Design the lower shell of a hand-held mains safety switch, with access to the wiring at both ends.

Origin at mid-length on the body's axis; seam at z 0.

- Upper shell: radius 32 mm; boss faces at z −5, at (±51, ±22.5) and (±104, ±19), for 3.5 mm screws; end-wall lands of radius 25.35; lips from x ±118.7.
- Covers: x ±58.8 to ±118.4, inner radius 30, upper edge z −3.3, with 2 mm foam seals. Their bosses stop at z −14.5, at (±71, ±19) and (±104, ±19).
- Terminal blocks, 10 × 28.6 at x ±69, end at z −12.1; three screws 9.52 apart face down.
- A relay, 36 × 30 at x −37, reaches z −24.6.
- Board 46 wide, underside z 15.4; a 200 N push lands at (48, ±6).
- A 0.3 mm sensing foil lines the inside from x −11.5 to 44.5, with 2.8 mm holes at x −3.5 and 36.5.
- IP55; 40,000 yearly.

Mains parts and 40,000 a year point to injection-moulded flame-retardant polycarbonate. Everything opens along one straight pull, including the screw wells and the bay windows.

The middle wall is 2.5 mm, which clears the relay's corners. A groove 2.3 mm wide runs along both rims, 1.35 deep, and under the end walls, 1.2 deep with a 0.15 mm gap above it, for a 1.8 mm sealing cord. The bosses meet at z −5, so the screws cannot crush it.

At each end the shell steps in to radius 28.6, which leaves the covers' foam 1.4 mm. A 2 mm deck carries the inner cover screws. It has 6 mm holes for the terminal screws and a pocket that steadies the block.

Two cross-shaped pillars end 0.2 mm under the board, where the push lands. Turned end for end, they strike the relay, so the shell closes only one way. They are slender and need a load test. Two 2.5 mm pegs are heat-staked over the foil. The program draws them staked; the mould must have them straight, as `staked=False` gives them, because the heads are undercuts.

The part in CadQuery (millimetres):

```python
"""Back shell."""

import math
import cadquery as cq

R = 32
HALF = 120
WALL = 2.5
RIM = 4.4
LIP = 1.3
DRAFT, PLAY = 0.5, 0.3
BUTTON_X = 48
FOOT_Y = 6
BAY_X, WINDOW_X, WINDOW_DRAFT, DECK_X = 58.5, (64.5, 112.5), 3, 76
SEAT_R, BAY_R = 28.6, 26.7  # seat of the cover seal, inside of the bay
DECK_Z = -14.5
DECK_T = 2
FLANGE_T = 3
BACK_END = HALF - LIP - PLAY
SEAL_X = 116.3
SEAL_Y = R - RIM / 2
GROOVE_W, GROOVE_H = 2.3, 1.35  # walled on both sides all round; it leaves the seal squeezed by a quarter
LAND_R = BAY_R - GROOVE_H  # the end walls' land for the main seal
PILOT_D = 2.9
CLEAR_D = 3.9
BOSS_D = 7.2
WELL_D = 7.4
RIB = 1.4
BOSS_Z, SEAT_Z = -5, DECK_Z - DECK_T  # where the two shells' bosses meet, and the floor of the screw wells
SHELL_SCREWS = [(sx * 51, sy * 22.5) for sx in (-1, 1) for sy in (-1, 1)]
SHORT_SCREWS, LONG_SCREWS = ([(x, y) for y in (-19, 19)] for x in (71, 104))
BOARD_W = 46
BOARD_T = 1.6
BOARD_TOP = 17
BOARD_Z = BOARD_TOP - BOARD_T
BOARD_RIB_XS, BOARD_RIB_GRIP = (-17, 24), 2.5  # ribs back the board's edges; at the first, both shells hold them
TERMINAL_X, TERMINAL_PITCH, TERMINAL_HOLE, TERMINAL_SIZE = 69, 9.52, 6, (10, 28.6, 27.5)  # 3-pole terminal blocks of 3/8 inch pitch
FOIL_X = 16.5
FOIL_T = 0.3
PEG_XS = (-20, 20)
PEG_D = 2.5
PEG_HEAD = (4.4, 1)


def both_ends(points):
    return [(s * x, s * y) for s in (-1, 1) for x, y in points]


def place(body, points):
    """Copies of a body at the points, as one."""
    return cq.Workplane("XY").pushPoints(points).eachpoint(lambda loc: body.val().moved(loc), True, True)


def posts(points, d, z0, z1, taper=-DRAFT):
    """Round posts or core pins, d across at z0, that widen (or narrow) toward z1."""
    d1 = d - 2 * abs(z1 - z0) * math.tan(math.radians(taper))
    post = (
        cq.Workplane("XY", origin=(0, 0, z0))
        .circle(d / 2)
        .workplane(offset=z1 - z0)
        .circle(d1 / 2)
        .loft()
    )
    return place(post, points)


def blocks(points, width, length, z0, z1, taper=-DRAFT):
    """Rectangular blocks, width by length at z0, that widen (or narrow) toward z1."""
    grow = -2 * abs(z1 - z0) * math.tan(math.radians(taper))
    block = (
        cq.Workplane("XY", origin=(0, 0, z0))
        .rect(width, length)
        .workplane(offset=z1 - z0)
        .rect(width + grow, length + grow)
        .loft()
    )
    return place(block, points)


def rod(radius, length):
    """A cylinder along the shell's axis."""
    return cq.Workplane("XY").cylinder(length, radius).rotate((0, 0, 0), (0, 1, 0), -90)


def trough(radius, x, half_width=R + 3):
    """A half cylinder under the seam, from -x to x, with draft on its ends and flanks."""
    body = blocks([(0, 0)], 2 * x, 2 * half_width, 0, -R - 3, DRAFT)
    return body.intersect(rod(radius, 2 * x + 2))


def screw_wells(points):
    """Room for a head and its sealing ring, and the clearance hole above."""
    return posts(points, WELL_D, SEAT_Z, -R - 3).union(posts(points, CLEAR_D, SEAT_Z, BOSS_Z + 1))


def board_ribs(xs, length, z0, z1, taper=-DRAFT):
    y = (BOARD_W - 2 * BOARD_RIB_GRIP + length) / 2
    return blocks([(x, s * y) for x in xs for s in (-1, 1)], RIB, length, z0, z1, taper)


def bay_windows():
    x = sum(WINDOW_X) / 2
    return blocks([(-x, 0), (x, 0)], WINDOW_X[1] - WINDOW_X[0], 2 * R, DECK_Z, DECK_Z - R, -WINDOW_DRAFT)


def seal_loop(width, top):
    """The main seal's way: along both rims, and under both end walls."""

    def rounded(grow):
        return (
            cq.Workplane("XY", origin=(0, 0, -GROOVE_H))
            .box(2 * SEAL_X + grow, 2 * SEAL_Y + grow, GROOVE_H + top, centered=(True, True, False))
            .edges("|Z")
            .fillet(1.6 + grow / 2)
        )

    loop = rounded(width).cut(rounded(-width))
    for x in (-SEAL_X, SEAL_X):
        loop = loop.union(
            cq.Workplane("YZ", origin=(x, 0, 0))
            .moveTo(-BAY_R, 0)
            .threePointArc((0, -BAY_R), (BAY_R, 0))
            .close()
            .extrude(width / 2, both=True)
        )
    return loop.cut(rod(LAND_R - top, 2 * HALF))


def make_bay():
    """The terminal deck and screw lugs of the bay at +x."""
    deck_top = DECK_Z + DECK_T
    deck_x0 = WINDOW_X[0] - WALL
    deck = blocks([((deck_x0 + DECK_X) / 2, 0)], DECK_X - deck_x0, 2 * R, deck_top, deck_top - R)
    lug_d = BOSS_D + 1
    grow = 2 * R * math.tan(math.radians(DRAFT))
    lug = (
        cq.Workplane("XY", origin=(0, 0, deck_top))
        .slot2D(8 + lug_d, lug_d, 90)
        .workplane(offset=-R)
        .slot2D(8 + lug_d + grow, lug_d + grow, 90)
        .loft()
    )
    # a pocket steadies the terminal block's head
    pocket = (
        cq.Workplane("XY", origin=(TERMINAL_X, 0, deck_top))
        .rect(TERMINAL_SIZE[0] + 3.4, TERMINAL_SIZE[1] + 4)
        .rect(TERMINAL_SIZE[0] + 1, TERMINAL_SIZE[1] + 1)
        .extrude(WALL)
    )
    rib_points = [(x, y / abs(y) * (abs(y) + 6)) for x, y in LONG_SCREWS]
    return (
        deck.union(place(lug, [(x, y / abs(y) * (abs(y) + 4)) for x, y in LONG_SCREWS]))
        .union(pocket)
        .union(posts(SHORT_SCREWS, BOSS_D, 0, DECK_Z))
        .union(posts(LONG_SCREWS, BOSS_D, BOSS_Z, DECK_Z))
        .union(blocks(rib_points, RIB, 9, BOSS_Z - 1, DECK_Z))
        .intersect(trough(SEAT_R - 1, HALF))
    )


def make_wells():
    """The shell screws' bosses, and the ribs and pillars behind the board."""
    # they reach up to the board, clear of the front shell's wall
    rib_tips = board_ribs(BOARD_RIB_XS[:1], 5, 0, BOARD_Z - 0.2, DRAFT).intersect(
        rod(R - WALL - 2 * PLAY, 2 * HALF)
    )
    rib_points = [(x, y / abs(y) * (abs(y) + 6)) for x, y in SHELL_SCREWS]
    wells = (
        posts(SHELL_SCREWS, WELL_D + 3.4, DECK_Z, -R)
        .union(posts(SHELL_SCREWS, BOSS_D, BOSS_Z, DECK_Z))
        .union(blocks(rib_points, RIB, 7, BOSS_Z - 1, DECK_Z))
        .union(board_ribs(BOARD_RIB_XS[:1], 9, 0, -R))
        .intersect(trough(R - 1, HALF))
        .union(rib_tips)
    )
    # Two pillars back the board where the push lands. Turned end for end they strike the main relay, and the shell will not close.
    feet = [(BUTTON_X, -FOOT_Y), (BUTTON_X, FOOT_Y)]
    for width, length in ((5, 1.2), (1.2, 5)):
        wells = wells.union(blocks(feet, width, length, BOARD_Z - 0.2, 2 - R))
    return wells


def make_back_shell(staked=True):
    pegs, foil_r = [(FOIL_X + x, 0) for x in PEG_XS], R - WALL - FOIL_T
    bay = make_bay()

    # the covers lie in a step under the rim
    step_x = (BAY_X + HALF) / 2
    steps = blocks([(-step_x, 0), (step_x, 0)], HALF - BAY_X, 2 * R + 2, -FLANGE_T, -FLANGE_T - R)
    terminal_holes = (
        cq.Workplane("XY", origin=(0, 0, DECK_Z))
        .rarray(2 * TERMINAL_X, TERMINAL_PITCH, 2, 3)
        .circle(TERMINAL_HOLE / 2)
        .extrude(DECK_T)
    )
    shell = (
        trough(R, BACK_END)
        .cut(steps)
        .union(trough(SEAT_R, BACK_END))
        .cut(trough(R - WALL, BAY_X - WALL, R - RIM))
        .cut(trough(BAY_R, WINDOW_X[1] + 1))
        .cut(trough(LAND_R + 0.15, HALF))
        .union(make_wells())
        .union(bay)
        .union(bay.rotate((0, 0, 0), (0, 0, 1), 180))
        .cut(bay_windows())
        .cut(seal_loop(GROOVE_W, 1))
        .cut(screw_wells(SHELL_SCREWS))
        .cut(posts(both_ends(LONG_SCREWS), CLEAR_D, DECK_Z, BOSS_Z + 1))
        .cut(posts(both_ends(SHORT_SCREWS), PILOT_D, DECK_Z, -DECK_T, taper=DRAFT))
        .cut(terminal_holes)
    )
    peg_h = PEG_HEAD[1] * (0.5 if staked else (PEG_HEAD[0] / PEG_D) ** 2)
    shell = shell.union(posts(pegs, PEG_D, peg_h - foil_r, 1 - R))
    if staked:  # the pegs are heat-staked over the electrode
        heads = posts(pegs, PEG_HEAD[0], PEG_HEAD[1] - foil_r, 1 - R, taper=0)
        shell = shell.union(heads.intersect(rod(foil_r, 2 * HALF)))
    return shell


result = make_back_shell()
```
